- Levels one corner of a countertop griddle, turned by hand.
- Datum: the counter, on the leg's axis, at the middle setting; z up.
- Stud: M10, fixed in the leg, its lower end at z = 31.
- Leg shell: lower edge at z = 21, with a round opening of 31.4 mm; the space inside is free up to z = 85.
- Rubber pad: 3 mm thick, bonded under the foot.
- Travel: at least 8 mm up and down from the middle.
- Load: 800 N down; 160 N sideways when the griddle is dragged.
- Wiped daily with detergent.
- Four per griddle, 8,000 a year.

The foot is a long nut that shows, so I turn it from stainless 304 bar.

Its 31 mm diameter leaves 0.2 mm all round in the shell's opening. The shell therefore steadies it when the griddle is dragged, and the stud is not left to bend alone.

The length and the thread follow from the travel. At 50 mm long, its top stands at z = 53 and holds 22 mm of stud. Screwed 10 mm out, it still holds 12 mm, more than one thread diameter. Screwed 10 mm in, the stud fills the 32 mm thread, and 8 mm of foot still shows below the shell for the fingers.

The hole is drilled 38 mm deep, which leaves the tap 6 mm to run out, and the base stays solid for the pad. A 1 mm chamfer on the top edge leads the foot into the shell.

CAD program (FreeCAD, mm):

```python
"""Foot. Its underside is at z = 0 here, which is z = 3 in the brief: the pad lies between it and the counter."""

from math import radians, tan
import FreeCAD as App
import Part
from FreeCAD import Vector

FOOT_D = 31
FOOT_L, FOOT_THREAD, FOOT_HOLE = 50, 32, 38
STUD_D = 10
STUD_PITCH = 1.5
POINT = tan(radians(31))  # height of a 118 degree drill point for each mm of radius


def turned(*profile):
    """A solid of revolution about z, from (radius, z) points."""
    points = [Vector(radius, 0, z) for radius, z in profile]
    face = Part.Face(Part.makePolygon(points + points[:1]))
    return face.revolve(Vector(0, 0, 0), Vector(0, 0, 1), 360)


r, core = FOOT_D / 2, (STUD_D - STUD_PITCH) / 2
thread, floor = FOOT_L - FOOT_THREAD, FOOT_L - FOOT_HOLE

result = turned(
    (0, 0),
    (r, 0),
    (r, FOOT_L - 1),
    (r - 1, FOOT_L),
    (STUD_D / 2, FOOT_L),
    (STUD_D / 2, thread),
    (core, thread),
    (core, floor),
    (0, floor - core * POINT),
)
Part.show(result)
```
